The control electronics of a floor trowelling robot should be wired on the bench and go into their nylon box as one unit. Please design the carrier, 20 a year.

Datum: the box's centre line and its lower bolt row; x across, z up. Four M6 bolts that hold the box to the machine pass through at x = ±72, z = 0 and 80, on 18 mm nylon bosses, with their heads on your part. M4 inserts are at x = ±72, z = 197. Unit screws, M4 from behind: computer x = −30, z = 7 and 79; gyro x = 38, z = 3 and 31; receiver x = 38, z = 53 and 85. The circuit board has six holes at x = 0 and ±55, z = 107 and 187, and stands 6 mm clear.

Keep within x = ±90 and z = −25 to 205. The units weigh under 1 kg; the machine vibrates.

A flat sheet does it: all the units face the same way, and their weight is small. I laser-cut it from 2 mm 5052-H32, with every hole in the same cut and no bending. It is 164 mm wide and runs from z = −13 to 203, inside the room given, with 4 mm corner radii.

The four 6.6 mm holes take the box's own bolts. The sheet then lies between steel heads and nylon bosses and spreads the clamping force, so the carrier needs no lower fixings of its own. Two 4.5 mm holes at the top hold the end that would otherwise shake.

Six 4.5 mm holes take the units' screws from behind. The board gets six 4.2 mm holes for press-in standoffs; 5052 is soft enough to grip them, and they keep its solder side off the metal. The middle pair stops the 110 mm span between its outer screws from drumming.

The model, in CadQuery:

```python
"""Mounting plate, flat on z = 0 with the units on top. x is the brief's x; y is the brief's z plus 245."""

import cadquery as cq

POST_BOLTS = (245, 325)
BOX_BOLTS = [(x, z) for x in (-72, 72) for z in POST_BOLTS]
PLATE_T = 2
PLATE_W = 164
PLATE_Z = (232, 448)
PLATE_TOP_SCREWS = [(-72, 442), (72, 442)]
BOARD = (120, 90)
BOARD_Z = 392
BOARD_SCREWS = [(i * (BOARD[0] / 2 - 5), j * (BOARD[1] / 2 - 5)) for i in (-1, 0, 1) for j in (-1, 1)]
PLATE_UNITS = {"Computer": ((62, 92, 30), (-30, 288), 36), "Gyro": ((34, 40, 16), (38, 262), 14), "Receiver": ((34, 46, 16), (38, 314), 16)}
CLEAR = {2.5: 2.9, 3: 3.4, 4: 4.5, 5: 5.5, 6: 6.6, 8: 9}


def unit_screws(units):
    return [(x, y + s * half) for _, (x, y), half in units for s in (-1, 1)]


def around(at, offsets):
    return [(at[0] + x, at[1] + y) for x, y in offsets]


result = (
    cq.Workplane("XY")
    .center(0, sum(PLATE_Z) / 2)
    .rect(PLATE_W, PLATE_Z[1] - PLATE_Z[0])
    .extrude(PLATE_T)
    .edges("|Z")
    .fillet(4)
    .copyWorkplane(cq.Workplane("XY", origin=(0, 0, PLATE_T)))
    .pushPoints(BOX_BOLTS)
    .hole(CLEAR[6])
    .pushPoints(PLATE_TOP_SCREWS + unit_screws(PLATE_UNITS.values()))
    .hole(CLEAR[4])
    .pushPoints(around((0, BOARD_Z), BOARD_SCREWS))
    .hole(4.2)
)
```
